This part links a camera, four piezo stacks and a lens barrel that shifts in X and Y. Datum: lens axis, rear camera face z = 0; mm.

- Camera: faces z = 0 and 7; M3 at (±21, ±20); 2 mm dowels at (24, -17.5), (-24, 17.5); 3 mm rod at (26.2, 0).
- Stacks: 18 x 3 x 2, z 2.2 to 4.2; two along X at y = ±18.2, two along Y at x = ±19.2. Minus ends stand still; plus ends drive the barrel.
- Barrel: Ø32, flats 31 x 28.5, corners R5; flange stops at z = 0.9.
- Rear cover: 47.7 x 45.7, inner face z = 0.65, 0.1 bond.
- Earth pin: Ø1.63 x 2, head Ø2.1 stopping at z = 2.2, at (-15.2, 15.1).
- Cable sleeve: Ø3 at (-15.1, 20.9).
- Travel 15 µm an axis against 10 N, -20 to 80 °C; stacks always compressed.
- 500 a year.

The barrel must move without play while the stacks stay squeezed, so rim, platform and spring are one piece. Four L-shaped leaves, 0.4 mm thick and 5.2 mm deep, give in X and Y but hold focus.

The pads stand 18.06 mm apart. A stack with 0.05 mm of epoxy at each end needs 18.10, so the leaves stay bent by 0.04 mm and press about 24 N on each stack. Necks 0.4 mm wide let a stack swing when the other axis moves.

17-4PH stainless, aged to H900, yields at 1170 MPa; I allow 850 MPa at the leaf corners. Aluminium would grow too much when hot and let the stacks go slack.

The plate is milled on both faces and aged. Wire erosion then cuts the 0.3 mm slits, dowel holes and earth seat, so ageing cannot distort them. Lands 0.1 mm proud keep the clamping at the corners. The rear cover's seat is 0.75 mm deep.

CAD program (build123d, mm):

```python
"""Frame."""

from build123d import *

FRAME_X, FRAME_Y, FRAME_T, CORNER_R = 54, 52, 7, 12
NOTCH_W, NOTCH_DEPTH, NOTCH_R = 4.6, 1.2, 3
LUG_APEX, LUG_HALF, LUG_R = 32, 6.6, 4
SCREW_X, SCREW_Y, SCREW_D = 21, 20, 3.2  # M3 clearance, ISO 273 fine
DOWEL_X, DOWEL_Y, DOWEL_D = 24, 17.5, 2  # H7 for ISO 2338 dowels
LUG_X, LUG_HOLE_D = 26.2, 3.6
LAND_X, LAND_Y, LAND_H = 14.7, 13.7, 0.1  # the four corners stand proud and take the clamping
SEAT_X, SEAT_Y, SEAT_R, BOSS_R, SEAT_DEPTH = 48, 46, 2.5, 3.8, 0.65  # cover seat in each face
LEDGE_W, DECK_DEPTH = 0.9, 0.9  # the deck keeps the moving parts clear of the covers
EDGE, SMALL_EDGE, SINK, GLUE_EDGE = 0.25, 0.15, 0.3, 0.4  # chamfers
CABLE_AT, CABLE_HOLE_D = (-15.1, 20.9), SCREW_D
EARTH_AT, EARTH_HOLE_D = (-15.2, 15.1), 2.2
EARTH_SEAT_D = 1.6  # the hole's waist, which takes the earth pin
CHANNEL = [(9, 19.5), (11.5, 20.7), (14.3, 20.7), (16.6, 15.9), (21.4, 14), (21.4, 11.5), (20.5, 9)]
CHANNEL_W = 2  # wiring channels in the rear face, between each leaf and the cover's ledge
STACK_L = 18
STACK_H = 2
STACK_X, STACK_Y = 19.2, 18.2  # axes of the Y stacks and of the X stacks
STACK_GLUE = 0.05  # epoxy at each end, which takes up the errors of stack and gap
BONDED_L = STACK_L + 2 * STACK_GLUE
PRELOAD = 0.04  # the leaves stand bent so far: 24 N a stack, and still 7 N at 80 C and -20 V with the work load pulling
POCKET_L, POCKET_W, POCKET_R, FLOOR_R, WINDOW_L = 22.8, 5.5, 2, 0.5, 17.2
PAD_TOP = FRAME_T - 2.8
PAD_FOOT = PAD_TOP - STACK_H
SLIT, LEAF_T = 0.3, 0.4  # the leaves give 1300 N/mm an axis; cold and at full stroke their corners bear 850 MPa
SEAT_U = (BONDED_L - PRELOAD) / 2  # u runs along a stack and v across it
LIP_U, LIP_V, LIP_R = 8.7, 1.6, 0.25
PAD_U, PAD_V, NECK_U, NECK_END = 9.5, 2.25, 10.6, 11.1  # on the slits' centre lines
NECK_V = (LEAF_T + SLIT) / 2
LEAF_AT, LEAF_END, LEAF_MITRE = 13, 17.85, 0.75
HOLDER = (32, 31, 28.5, 5)
GLUE = 0.05  # bond line round the holder
COVER_GLUE = 0.1  # elastic bond line, on which the aluminium cover grows and shrinks against the steel rim
REAR_SEAT_DEPTH = SEAT_DEPTH + COVER_GLUE
SLEEVE_FOOT = 2.1
SIDES = (1, -1)
CORNERS = [(sx, sy) for sx in SIDES for sy in SIDES]
SCREWS = [(sx * SCREW_X, sy * SCREW_Y) for sx, sy in CORNERS]
DOWELS = [(s * DOWEL_X, -s * DOWEL_Y) for s in SIDES]
CHANNELS = {(sx, sy): [(sx * x, sy * y) for x, y in CHANNEL] for sx, sy in CORNERS}
SPUR = [CABLE_AT, EARTH_AT]
STACKS = [Pos(0, s * STACK_Y) for s in SIDES] + [Pos(-s * STACK_X, 0) * Rot(Z=90) for s in SIDES]


def flatted(grow=0):
    """The holder's outline, a circle with four flats, grown all round."""
    d, across_x, across_y, r = HOLDER
    with BuildSketch() as s:
        Circle(d / 2 + grow)
        Rectangle(across_x + 2 * grow, across_y + 2 * grow, mode=Mode.INTERSECT)
        fillet(s.vertices(), r + grow)
    return s.sketch


def groove(points, width):
    """What a wire or cutter of this width leaves along a line of points."""
    with BuildSketch() as s:
        for a, b in zip(points, points[1:]):
            SlotCenterPoint((Vector(a) + Vector(b)) / 2, b, width)
    return s.sketch


def frame_outline():
    x, y = FRAME_X / 2, FRAME_Y / 2
    out = NOTCH_R - NOTCH_DEPTH
    with BuildSketch() as s:
        RectangleRounded(FRAME_X, FRAME_Y, CORNER_R)
        Polygon((x, -LUG_HALF), (LUG_APEX, 0), (x, LUG_HALF), align=None)
        fillet([v for v in s.vertices() if abs(v.Y) < LUG_HALF + 1], LUG_R)
        with Locations(Pos(0, y + out), Pos(0, -y - out), Pos(-x - out, 0) * Rot(Z=90)):
            SlotCenterToCenter(NOTCH_W, 2 * NOTCH_R, mode=Mode.SUBTRACT)
    return s.sketch


def seat_outline(inset=0):
    """The cover seat, which goes round the four screw bosses."""
    r = BOSS_R + inset
    with BuildSketch() as s:
        Rectangle(SEAT_X - 2 * inset, SEAT_Y - 2 * inset)
        with GridLocations(2 * (SCREW_X + r), 2 * (SCREW_Y + r), 2, 2):
            RectangleRounded(4 * r, 4 * r, r, mode=Mode.SUBTRACT)
        fillet([v for v in s.vertices() if abs(v.X) > SCREW_X + 1 or abs(v.Y) > SCREW_Y + 1], SEAT_R - inset)
    return s.sketch


def slit_lines():
    """Centre lines of the slits, four a stack. Of the two beside a neck one ends blind and one runs on to a leaf,
    so that each stack stands on the rim at its minus end and pushes the platform with its plus end."""
    inner, outer = LEAF_AT - NECK_V, LEAF_AT + NECK_V

    def slit(axis, end, side, *onward):
        way = [(WINDOW_L / 2 - POCKET_R, PAD_V), (PAD_U, PAD_V), (NECK_U, NECK_V)] + ([] if onward else [(NECK_END, NECK_V)])
        return [(end * u, axis + side * v) for u, v in way] + [(end * u, v) for u, v in onward]

    x_leaf, y_leaf = [(inner, inner), (LEAF_END, inner)], [(outer, outer), (LEAF_END, outer)]
    mitre = [(outer - LEAF_MITRE, STACK_X + NECK_V), (outer, STACK_X + NECK_V - LEAF_MITRE)]
    x_slits = [slit(STACK_Y, -1, 1), slit(STACK_Y, -1, -1, (inner, STACK_Y - NECK_V), *x_leaf),
               slit(STACK_Y, 1, -1), slit(STACK_Y, 1, 1, (inner, STACK_Y + NECK_V), *x_leaf)]
    y_slits = [slit(STACK_X, -1, 1), slit(STACK_X, -1, -1, (outer, STACK_X - NECK_V), *y_leaf),
               slit(STACK_X, 1, -1), slit(STACK_X, 1, 1, *mitre, *y_leaf)]
    return ([[(u, s * v) for u, v in line] for s in SIDES for line in x_slits]
            + [[(s * v, u) for u, v in line] for s in SIDES for line in y_slits])


def stack_gap():
    """The room between two pads: seats with a round lip at each side and a relief in each corner."""
    with BuildSketch() as s:
        RectangleRounded(WINDOW_L, POCKET_W, POCKET_R)
        Rectangle(2 * (LIP_U + LIP_R), 2 * PAD_V)
        with GridLocations(2 * (LIP_U + LIP_R), 2 * (LIP_V + LIP_R), 2, 2):
            Circle(LIP_R, mode=Mode.SUBTRACT)
        Rectangle(2 * SEAT_U, 2 * LIP_V)
        with GridLocations(0, 2 * LIP_V - SLIT, 1, 2):
            SlotCenterToCenter(BONDED_L, SLIT)
    return s.sketch


front, rear = Plane.XY.offset(FRAME_T), Plane((0, 0, 0), x_dir=(1, 0, 0), z_dir=(0, 0, -1))
deck = FRAME_T - DECK_DEPTH
outline, seat, recess, opening, gap = frame_outline(), seat_outline(), seat_outline(LEDGE_W), flatted(GLUE), stack_gap()
slits = [groove(line, SLIT) for line in slit_lines()]
channels = [groove(line, CHANNEL_W) for line in (*CHANNELS.values(), SPUR)]
with BuildPart() as p:
    extrude(outline, FRAME_T, dir=(0, 0, 1))
    for face, depth in ((front, SEAT_DEPTH), (rear, REAR_SEAT_DEPTH)):
        extrude(face * seat, depth, dir=-face.z_dir, mode=Mode.SUBTRACT)
        extrude(face * recess, DECK_DEPTH, dir=-face.z_dir, mode=Mode.SUBTRACT)
    levels = p.edges().group_by(Axis.Z)
    chamfer(levels[0] + levels[-1], EDGE)
    for face in (front, rear):  # the rim is relieved between the corner lands
        with BuildSketch(face):
            Rectangle(2 * LAND_X, 2 * FRAME_Y)
            Rectangle(2 * FRAME_X, 2 * LAND_Y)
        extrude(amount=-LAND_H, mode=Mode.SUBTRACT)
    extrude(opening, FRAME_T, dir=(0, 0, 1), mode=Mode.SUBTRACT)
    for face, depth in ((front, FRAME_T - PAD_TOP), (rear, PAD_FOOT)):
        with BuildSketch(face), Locations(STACKS):
            RectangleRounded(POCKET_L, POCKET_W, POCKET_R)
        extrude(amount=-depth, mode=Mode.SUBTRACT)
    fillet(p.edges().filter_by_position(Axis.Z, PAD_TOP - 0.01, PAD_TOP + 0.01), FLOOR_R)
    deck_face = p.faces().filter_by(Plane.XY).filter_by_position(Axis.Z, deck - 0.01, deck + 0.01)[0]
    *pockets, mouth = deck_face.inner_wires().sort_by(SortBy.LENGTH)
    chamfer([edge for wire in pockets for edge in wire.edges()], SMALL_EDGE)
    chamfer(mouth.edges(), GLUE_EDGE)
    with BuildSketch():
        add(channels)
    extrude(amount=PAD_FOOT, mode=Mode.SUBTRACT)
    for places, d, below in ((SCREWS, SCREW_D, 0), (DOWELS, DOWEL_D, 0), ([(LUG_X, 0)], LUG_HOLE_D, LAND_H)):
        with Locations(places), Locations(front.offset(-below), rear.offset(-below)):
            CounterSinkHole(d / 2, d / 2 + SINK, counter_sink_angle=90)
    with Locations((*EARTH_AT, deck)):
        CounterSinkHole(EARTH_HOLE_D / 2, EARTH_HOLE_D / 2 + SMALL_EDGE, deck - PAD_TOP, 90)
    with Locations(EARTH_AT), Locations(rear):
        CounterBoreHole(EARTH_SEAT_D / 2, EARTH_HOLE_D / 2, PAD_FOOT)
    with Locations((*CABLE_AT, FRAME_T)):  # the earth pin passes here on its wire
        CounterBoreHole(EARTH_HOLE_D / 2, CABLE_HOLE_D / 2, FRAME_T - SLEEVE_FOOT)
    with BuildSketch():
        with Locations(STACKS):
            add(gap)
        add(slits)
    extrude(amount=FRAME_T, mode=Mode.SUBTRACT)

result = p.part
```
